This side plate of a rope grab carries all its pins. From the cam pivot at 0,0 (x toward the carabiner, y up the rope, mm) it takes 8 mm rivet tails at 0,0 and 32.0,-19.6; a 5.9 mm anvil peg at 28.5,-4.1; a lever pin at 36,23.5 with a 5.88 mm shank and 5 mm tail; 3 mm tails at -21,1 and -22.6,14.1; and 0.6 mm spring ends at -6.2,-4.9 and 56.6,34.0. The lever turns 3.5 mm above the cam's face, and its ring (15 mm bore, 23 mm outside), whose carabiner, with a bar of 10 to 12 mm, also passes through this plate, travels from 47.7,8.5 to a stop at 54.9,21.5; the cam's nose, radius 4.1 mm and 20.4 mm out, stops at -87.5 degrees, and a selector flat 4 mm from the post at -21,1 stops facing -32 and 46 degrees. An arrest spreads the two 8 mm tails with 6.6 kN; the plate works outdoors, within 120 x 80 mm, 10,000 a year.

The two main rivets set the material. With 3.5 mm of plate they bear with 6,600 / (8 x 3.5) = 236 MPa, so I take 7075-T6, which yields near 490 MPa, and anodise it for outdoor use.

The plate needs two levels, a stop for the ring and a thick place under the lever pin. At 10,000 a year a hot forging gives all of these at once. A 25 degree ramp lifts the carabiner end by 3.5 mm. A rim 4 mm high borders the curved slot there, open toward the rope, and stops the ring. A 12 mm pad fills the step behind the lever pin, so the plate is 7 mm thick and can seat the full shank 3.5 mm deep.

Two forged studs, 3 mm across and 2.2 mm high, stop the cam and the selector. The outside has 3 degrees of draft and the slot 5, with 0.8 mm rounds on the edges. All holes are drilled in a jig, since pin positions decide how the grab closes.

The model, in FreeCAD:

```python
"""Back plate."""

import FreeCAD as App
import Part
from FreeCAD import Vector
from math import acos, atan2, cos, degrees, dist, hypot, radians, sin, tan


def polar(r, angle, about=(0, 0)):
    return about[0] + r * cos(radians(angle)), about[1] + r * sin(radians(angle))


RIVET_H = 1.2
BACK_T = 3.5
STEP, RAMP = 3.5, 25  # the plate steps up toward the ring, at this slope
FIT = 0.1
BACK_Z, FACE_Z = RIVET_H, RIVET_H + BACK_T
FLOOR_Z = FACE_Z + STEP
LATCH_R, LATCH_WAY = 37.5, -31.5
CENTRE, LATCH_AT, LEVER_AT = (0, 0), polar(LATCH_R, LATCH_WAY), (36, 23.5)
LEVER_BORE = 6
SEAT_DEPTH, DRILL_POINT = 3.5, 118  # the lever pin's full shank stands so deep in the back plate
MAIN_RIVET, LEVER_RIVET, POST_RIVET = (8, 11), (5, 7.5), (3, 5)  # hole, and the head that is set behind it
CAM_OPEN = 66
BACK = [(-27.5, -8, 22), (-13, -24, 20), (12.5, -25.5, 160), (39.5, -28.5, 7), (47, -11, 15), (68.5, 0.5, 35),
        (73.5, 25.5, 18), (62, 43.5, 17), (28, 30.5, 30), (10.5, 29.5, 67), (-14, 37, 20),
        (-27.5, 21, 17)]
BACK_FOOT = [(23.5, 70, 20), (23.5, 26, 20), (56, -55, 20), (110, -55, 20), (110, 70, 20)]  # where its ramp starts
DISH = [(20, -6, 3), (46, -6.5, 6), (65, 4, 26), (68, 25.5, 10), (59, 34, 12), (37.5, 30, 30), (20, 27, 3)]  # inside the rim
BACK_SLOT = [(47.5, 17, 5), (42, 13, 8), (39, 3, 6.5), (50.5, 0, 8.5), (62.5, 12, 23), (63, 28, 7), (48.5, 29.5, 7)]
RIM_H, RIM_SLOPE = 4, 30
PAD_D = 12  # fills the step behind the lever pin
STOP_D, STOP_H, STOP_R = 3, 2.2, 0.5  # forged stops for cam and selector
FORGED_R, BLEND_R, DRAFT, INNER_DRAFT = 0.8, 4, 3, 5
NOSE = (19, -7.5, 4.1)
KEY_AT = (-3.5, 15.5)
KEY_HOLE = 6
SELECTOR_AT = (-21, 1)
SELECTOR_WAY = -32
LOW = 4
HIGH = 6
LEVER_SPRING = dict(wire=0.6, r=4.9, turns=3, hand=1, preload=35, lower=(305, 7, 2), upper=(18, 19, -5),
                    toe=(-19, 4))
CAM_SPRING = dict(wire=0.6, r=7.5, turns=2, hand=1, preload=45, lower=(290, 2.5, -3.3), upper=(275, 10, 0))
PARK_SPRING = dict(wire=1.5, r=3.5, turns=4, hand=-1, preload=28, lower=(-90, 11.5, 0), upper=(0, 18.5, 0))
WIRE_HOLE = 1
ALONG, ACROSS = (flat + PARK_SPRING["wire"] / 2 + PARK_SPRING["r"] for flat in (LOW, HIGH))
PARK_AT = polar(ACROSS, SELECTOR_WAY + 90, polar(-ALONG, SELECTOR_WAY, SELECTOR_AT))
PARK = round(2 * degrees(atan2(ALONG, ACROSS)))
SELECTOR_STOP = polar((LOW + STOP_D / 2) / cos(radians(PARK / 2)), SELECTOR_WAY + PARK / 2, SELECTOR_AT)
NOSE_WAY = degrees(atan2(NOSE[1], NOSE[0])) - CAM_OPEN
CAM_STOP = polar(NOSE[2] + STOP_D / 2, NOSE_WAY - 90, polar(hypot(*NOSE[:2]), NOSE_WAY))
SEAT_Z = FLOOR_Z - SEAT_DEPTH
SEAT_D = LEVER_BORE - FIT
SEAT_CONE = (SEAT_D - LEVER_RIVET[0]) / 2 / tan(radians(DRILL_POINT / 2))


def along_leg(spring, side, length, at):
    """A point in plan on the "lower" or "upper" leg of a spring that is centred on at."""
    heading = spring[side][0]
    return polar(length, heading, polar(spring["r"], heading + spring["hand"] * (90 if side == "upper" else -90), at))


def leg(spring, side, at):
    """The corners of a leg in plan, from the coil to its end."""
    heading, length, _ = spring[side]
    plan = [along_leg(spring, side, 0, at), along_leg(spring, side, length, at)]
    if side == "upper" and "toe" in spring:
        plan.append(polar(spring["toe"][1], heading + spring["toe"][0], plan[-1]))
    return plan


LEVER_ANCHOR, CAM_ANCHOR = leg(LEVER_SPRING, "upper", LEVER_AT)[-1], leg(CAM_SPRING, "lower", CENTRE)[-1]
HOLES = [
    (CENTRE, MAIN_RIVET[0]), (LATCH_AT, MAIN_RIVET[0]), ((LATCH_AT[0] + KEY_AT[0], LATCH_AT[1] + KEY_AT[1]), KEY_HOLE),
    (SELECTOR_AT, POST_RIVET[0]), (PARK_AT, POST_RIVET[0]), (CAM_ANCHOR, WIRE_HOLE),
    (LEVER_AT, LEVER_RIVET[0]), (LEVER_ANCHOR, WIRE_HOLE)]


def belt(circles, z):
    """The wire at height z of tangents drawn anticlockwise from circle to circle."""
    ways = [degrees(atan2(b[1] - a[1], b[0] - a[0]) - acos((a[2] - b[2]) / dist(a[:2], b[:2])))
            for a, b in zip(circles, circles[1:] + circles[:1])]
    edges = []
    for i, (x, y, r) in enumerate(circles):
        last, way, after = ways[i - 1], ways[i], circles[(i + 1) % len(circles)]
        turn = (way - last) % 360 - 360 * (r < 0)
        start, middle, end = (Vector(*polar(r, angle, (x, y)), z) for angle in (last, last + turn / 2, way))
        edges.append(Part.Arc(start, middle, end).toShape())
        edges.append(Part.LineSegment(end, Vector(*polar(after[2], way, after), z)).toShape())
    return Part.Wire(edges)


def outline(corners, z, grow=0):
    """The wire at height z with rounded corners, listed anticlockwise, grown all round by grow."""
    circles = []
    for i, (x, y, r) in enumerate(corners):
        before, here, after = (Vector(*corners[k % len(corners)][:2], 0) for k in (i - 1, i, i + 1))
        u, v = (before - here).normalize(), (after - here).normalize()
        centre = here + (u + v) * (r / u.cross(v).Length)
        circles.append((centre.x, centre.y, grow + (r if v.cross(u).z > 0 else -r)))
    return belt(circles, z)


def plug(corners, z, height, angle):
    """A drafted solid that rises from the outline at height z, narrowing by angle."""
    ends = [outline(corners, z), outline(corners, z + height, -height * tan(radians(angle)))]
    return Part.makeLoft(ends, True, True)


def stepped(foot, z, rise, foot_r=BLEND_R, top_r=BLEND_R):
    """All that lies under a face at height z which ramps by rise inside the foot line."""
    ground = Part.makeBox(300, 300, 30, Vector(-150, -150, z - 30)).fuse(plug(foot, z, rise, 90 - RAMP))
    foot_line = min(level(ground, z).Wires, key=lambda wire: wire.Length)
    ground = ground.makeFillet(foot_r, foot_line.Edges)
    return ground.makeFillet(top_r, level(ground, z + rise).Edges)


def level(body, z):
    """The largest flat face at height z."""
    flats = [face for face in body.Faces
             if isinstance(face.Surface, Part.Plane) and abs(face.CenterOfMass.z - z) < 0.01]
    return max(flats, key=lambda face: face.Area)


def creases(body, least=10):
    """Edges at which the faces meet at an angle."""

    def sharp(edge):
        faces = body.ancestorsOfType(edge, Part.Face)
        if len(faces) != 2:
            return False
        middle = edge.valueAt(edge.getParameterByLength(edge.Length / 2))
        a, b = (face.normalAt(*face.Surface.parameter(middle)) for face in faces)
        return degrees(a.getAngle(b)) > least

    return [edge for edge in body.Edges if sharp(edge)]


rim_z = FLOOR_Z + RIM_H
dish = plug(DISH, FLOOR_Z, RIM_H + 1, -RIM_SLOPE)
dish = dish.makeFillet(2 * FORGED_R, level(dish, FLOOR_Z).Edges)

# Drafted body, stepped up at the carabiner end
plate = plug(BACK, BACK_Z, rim_z, DRAFT)
plate = plate.common(stepped(BACK_FOOT, FACE_Z, STEP + RIM_H))
plate = plate.cut(stepped(BACK_FOOT, BACK_Z, STEP))
plate = plate.makeFillet(FORGED_R, creases(plate))

# The dish leaves the rim standing round the slot
plate = plate.cut(dish)
plate = plate.makeFillet(FORGED_R, creases(plate))
plate = plate.cut(plug(BACK_SLOT, BACK_Z + STEP - 1, rim_z, -INNER_DRAFT))
plate = plate.makeFillet(FORGED_R, creases(plate))

# Pad behind the lever pin, and the two stops
pad_h = STEP + 1
pad = Part.makeCone(PAD_D / 2 - pad_h * tan(radians(DRAFT)), PAD_D / 2, pad_h, Vector(*LEVER_AT, BACK_Z))
plate = plate.fuse(pad)
plate = plate.makeFillet(FORGED_R, creases(plate))
for at in (CAM_STOP, SELECTOR_STOP):
    stop = Part.makeCone(STOP_D / 2, STOP_D / 2 - STOP_H * tan(radians(DRAFT)), STOP_H, Vector(*at, FACE_Z))
    plate = plate.fuse(stop)
plate = plate.makeFillet(STOP_R, creases(plate))

for at, d in HOLES:
    plate = plate.cut(Part.makeCylinder(d / 2, 2 * rim_z, Vector(*at, 0)))

# Seat for the lever pin's shank
plate = plate.cut(Part.makeCylinder(SEAT_D / 2, SEAT_DEPTH, Vector(*LEVER_AT, SEAT_Z)))
point = Part.makeCone(LEVER_RIVET[0] / 2, SEAT_D / 2, SEAT_CONE, Vector(*LEVER_AT, SEAT_Z - SEAT_CONE))
plate = plate.cut(point)

result = plate
Part.show(result)
```
